- Holds one screw of a thin plastic cover in front of a tractor's arch.
- Datum: the front edge of the arch's steel foot plate. The plate's top falls away to the rear at 23.5°, and its front 50 mm are free for welding.
- The screw, M6, enters the cover's outer face 99 ahead of the datum and 55 above it. The cover is 3 thick there and slopes down to the front at 26.6°; the screw stands square to it.
- The nearest M16 bolt head on the foot is centred 38 to the side.
- Load: 50 N from a hand leaning on the cover.
- There is no access behind the cover for a spanner.
- Damp and dust. 480 a year.

The foot plate and the cover slope in opposite directions, so a strip with two bends joins them. It has 36 mm flat on the foot for the weld, a 98 mm rise and a 32 mm seat parallel to the cover. The bends are 63° and 13°, both with a 4 mm inside radius.

S235, 3 mm thick and 24 wide, is enough: 50 N at about 100 mm gives 5 N m, or 139 MPa in a section modulus of 36 mm³. The width also leaves 12 mm to the nearest bolt head.

Nobody can hold a nut behind the cover, so an 8.7 hole takes a pressed-in M6 nut before the tab is welded on.

The part in build123d (millimetres):

```python
"""Cowl tab, as it sits on the tractor: the part's x runs to the rear from the tractor's middle, its y up from the ground.
The front edge of the foot plate's top lies at (-1440.6, 1511.9), and z = 0 is the middle of the tab's width."""

import math
from build123d import *

CLINCH = {5: (6.4, 8.7, 2), 6: (8.7, 11, 4)}  # self-clinching nuts for sheet thinner than the screw: hole, body, height
WALL = 3
HUMP = [((400, -1578, 1548), (800, -1578, 1548), (600, -1350, 1662)),
        ((410, -1350, 1662), (650, -1350, 1662), (410, -1200, 1662)),
        ((640, -1350, 1662), (640, -1200, 1662), (795, -1350, 1642)),
        ((410, -1190, 1662), (780, -1190, 1662), (600, -740, 1565)),
        ((845, -1330, 1520), (845, -1200, 1520), (793, -1330, 1642)),
        ((845, -1380, 1520), (790, -1578, 1520), (793, -1345, 1642)),
        ((845, -1215, 1520), (745, -760, 1520), (793, -1215, 1642)),
        ((381, -1350, 1520), (381, -1200, 1520), (412, -1350, 1662)),
        ((400, -1500, 1470), (800, -1500, 1470), (600, -800, 1470)),
        ((400, -1582, 1500), (700, -1582, 1500), (600, -1578, 1548)),
        ((400, -700, 1500), (700, -700, 1500), (600, -705, 1548))]
BRACKET_T = 3
COWL_SCREW_X, COWL_SCREW_Y = (435, 752), -1540
ARCH_AT, ARCH_LEAN = (0, -1323, 1657), 23.5
ARCH_FOOT_U = -180
FOOT = (400, 795, -150, 50)  # x from, to, w from, to


def step(point, heading, length):
    """The 2D point that lies a length further on a heading."""
    return (point[0] + length * math.cos(math.radians(heading)), point[1] + length * math.sin(math.radians(heading)))


def outline(points):
    """A face from corners (x, y) or (x, y, radius)."""
    if sum(a[0] * b[1] - a[1] * b[0] for a, b in zip(points, [*points[1:], points[0]])) < 0:
        points = points[::-1]
    with BuildSketch() as sketch:
        Polygon(*[p[:2] for p in points], align=None)
        for x, y, radius in (p for p in points if len(p) > 2):
            fillet(sketch.vertices().sort_by_distance((x, y, 0))[0], radius)
    return sketch.sketch


def peg(at, along, diameter, length, back=0):
    """A cylinder from a point along a direction, begun a little way back."""
    way = Vector(along).normalized()
    return Solid.make_cylinder(diameter / 2, length + back, Plane(Vector(at) - way * back, z_dir=way))


def facet_planes(facets):
    """The outward plane through each three corners of a convex body."""
    corners = [Vector(p) for facet in facets for p in facet]
    middle = sum(corners, Vector()) / len(corners)
    planes = []
    for a, b, c in ([Vector(p) for p in facet] for facet in facets):
        normal = (b - a).cross(c - a)
        planes.append(Plane(a, z_dir=normal if normal.dot(a - middle) > 0 else -normal))
    return planes


def on_facet(plane, x, y=None, z=None):
    """The point of a plane of which two coordinates are known."""
    n, reach = plane.z_dir, plane.z_dir.dot(plane.origin)
    return Vector(x, y, (reach - n.X * x - n.Y * y) / n.Z) if z is None else Vector(x, (reach - n.X * x - n.Z * z) / n.Y, z)


def heading_of(a, b):
    return math.degrees(math.atan2(b[1] - a[1], b[0] - a[0]))


def band(points, thickness, radius=None):
    """The section of a sheet bent along a line, with the metal on its left. A corner may name its own inside radius."""
    ways = [heading_of(a, b) for a, b in zip(points, points[1:])]
    right, left = [], []
    for point, before, after in zip(points, [ways[0], *ways], [*ways, ways[-1]]):
        turn = (after - before + 180) % 360 - 180
        inside = point[2] if len(point) > 2 else radius
        radii = ((inside + thickness,), (inside,))[::1 if turn > 0 else -1] if turn else ((), ())
        right.append((*point[:2], *radii[0]))
        left.append((*step(point, before + turn / 2 + 90, thickness / math.cos(math.radians(turn / 2))), *radii[1]))
    return outline(right + left[::-1])


COWL_FACET = facet_planes(HUMP)[0]
COWL_SCREWS = [on_facet(COWL_FACET, x, y=COWL_SCREW_Y) for x in COWL_SCREW_X]
ARCH = Plane(ARCH_AT, x_dir=(1, 0, 0), z_dir=(0, *step((0, 0), 180 - ARCH_LEAN, 1)))


def arch_point(u, w):
    """(y, z) of a point of the front arch."""
    return tuple(ARCH.from_local_coords((0, u, w)))[1:]


screw = tuple(COWL_SCREWS[0] - COWL_FACET.z_dir * (WALL + BRACKET_T))[1:]
down = heading_of((0, 0), tuple(COWL_FACET.z_dir)[1:]) + 90
line = [step(screw, down, 12), step(screw, down, -20), arch_point(ARCH_FOOT_U, FOOT[3]), arch_point(ARCH_FOOT_U, 14)]
with BuildPart() as tab:
    extrude(band(line, BRACKET_T, 4), 12, both=True)
    add(peg(screw, step((0, 0), down - 90, 1), CLINCH[6][0], 4, back=1), mode=Mode.SUBTRACT)

result = tab.part
```
